When an arm is swung out or folded, its outer end is the first thing to hit a post or a tailgate. Design the piece that takes that knock, below the motor.

Datum: the flat end of the motor mount, with x outward, and y across and z up from the arm's axis. The face is 78 mm wide, from z = -64 to 73, with M4 threads at y = ±27, z = ±26. A window in it (y ±17, z -52 to 58) leads air to the motor controller: cover it against direct splashes, but let it breathe.

The motor's fixed plate lies above at z = 77. Its spinning bell reaches x = 39, so the knock must land further out. Take a 4 kg arm at 1 m/s, which is 2 J. Expect sun, pesticide and daily hosing. We need 32,000 a year.

A knock of 2 J calls for a material that gives before it cracks, so I take unfilled PA6 rather than a glass-filled grade. It must be UV-stabilised, because plain PA6 turns brittle in the sun. At 32,000 a year it is injection moulded.

The guard is a shell with a 1.7 mm wall, open toward the mount and drafted 2.5° so that it leaves the tool along x. It is 88 mm wide and 144 mm high, so it overlaps the face's sides and stays 5 mm under the motor's plate. Its top and bottom edges reach x = 66, which is 27 mm past the bell. Between them the face is set back to 52, with a raised panel to 59, so the two edges meet a post first when the arm is pushed endwise. A swinging arm's end moves across, though, along y, and the bell is 168 mm wide. There the guard's side meets a tall post first only from about x = 27 outward; nearer in, the post strikes the bell. This guard can't prevent that, so the manual must say to swing the arms by hand and clear of posts.

Four 12 mm posts run from the mount to the face and carry a push straight through. Each is a well with a 3 mm floor, so a short M4 screw will do. Ten slots of 6 × 4 mm let air in. They stand to the sides of the mount's window, so a jet from straight ahead hits the mount's face first.

The model, in build123d:

```python
"""Guard."""

from collections import namedtuple
from build123d import *

BOTH = (-1, 1)
COARSE = {3: 0.5, 4: 0.7, 5: 0.8, 6: 1, 8: 1.25, 10: 1.5}
GUARD_HALF, GUARD_LOW, GUARD_HIGH, GUARD_DEPTH, GUARD_WALL = 44, -72, 72, 66, 1.7
GUARD_SCREWS = [(y, z) for y in (-27, 27) for z in (-26, 26)]
X = Vector(1, 0, 0)
CUT = Mode.SUBTRACT
Hole = namedtuple("Hole", "at along d depth kind", defaults=["drill"])  # kind: drill, tap, ream, or flat for a spot face


def side(y):
    """Sketched in x and z; a positive extrusion goes toward -y."""
    return Plane.XZ.offset(-y)


def front(x):
    """Sketched in y and z."""
    return Plane.YZ.offset(x)


def outline(plane, points, radius=0):
    """A polygon with round corners; a third number on a point is that corner's own radius."""
    clockwise = sum(a[0] * b[1] - a[1] * b[0] for a, b in zip(points, [*points[1:], points[0]])) < 0
    with BuildSketch(plane) as sketch:
        Polygon(*[tuple(p[:2]) for p in (reversed(points) if clockwise else points)], align=None)
        for p in points:
            if r := p[2] if len(p) > 2 else radius:
                fillet(sketch.vertices().sort_by_distance((p[0], p[1], 0))[0], r)
    return sketch.sketch


def slab(plane, a0, a1, b0, b1, radius=0):
    return outline(plane, [(a0, b0), (a1, b0), (a1, b1), (a0, b1)], radius)


def discs(plane, d, places=((0, 0),)):
    with BuildSketch(plane) as sketch:
        with Locations(*places):
            Circle(d / 2)
    return sketch.sketch


def turned(points, radius=0):
    """The half section (r, z) of a piece that is revolved about z."""
    return outline(Plane.XZ, points, radius)


def drills(holes):
    """What drill, tap and reamer take out. Threads stand at their major diameter, with the tap drill running on."""
    cutters = []
    for at, along, d, depth, kind in holes:
        r, deep = ((d - COARSE[d]) / 2, depth + 2 * COARSE[d]) if kind == "tap" else (d / 2, depth)
        run_on = [(r, depth), (r, deep)] if kind == "tap" else []
        with BuildPart() as cutter:
            revolve(turned([(0, -0.5), (d / 2, -0.5), (d / 2, depth), *run_on, (0, deep + (0 if kind == "flat" else 0.6 * r))]))
        cutters.append(Plane(at, z_dir=along) * cutter.part)
    return cutters


def guard_body(inset=0):
    i = inset
    with BuildPart() as part:
        extrude(slab(front(0), -GUARD_HALF + i, GUARD_HALF - i, GUARD_LOW + i, GUARD_HIGH - i, 22 - i), GUARD_DEPTH - i, taper=2.5)
        extrude(outline(side(60), [(80, -66 - i), (52 - i, -44 - i / 2), (52 - i, 44 + i / 2), (80, 66 + i)], 5 + i), 120, mode=CUT)
        fillet([e for e in part.edges() if e.bounding_box().min.X > 45 and (abs(e.center().Y) > 1 or abs(e.center().Z) > 63)], 5 - i)
    return part.part


GUARD_HOLES = [Hole((0, y, z), X, 4.5, 4) for y, z in GUARD_SCREWS]
machined = True

with BuildPart() as part:
    add(guard_body())
    extrude(slab(front(50), -17, 17, -42, 42, 6), 9, taper=8)
    add(guard_body(GUARD_WALL), mode=CUT)
    extrude(slab(front(48), -15, 15, -40, 40, 4), 8.6, taper=8, mode=CUT)
    extrude(discs(front(0), 12, GUARD_SCREWS), 51, taper=-0.6)
    extrude(discs(front(3), 8, GUARD_SCREWS), 52, taper=-0.6, mode=CUT)
    for s in BOTH:  # vents
        for z in range(-14, 15, 7):
            extrude(slab(front(53), s * 22.5 - 3, s * 22.5 + 3, z - 2, z + 2), -4, taper=3, mode=CUT)
    if machined:
        add(drills(GUARD_HOLES), mode=CUT)

result = part.part
```
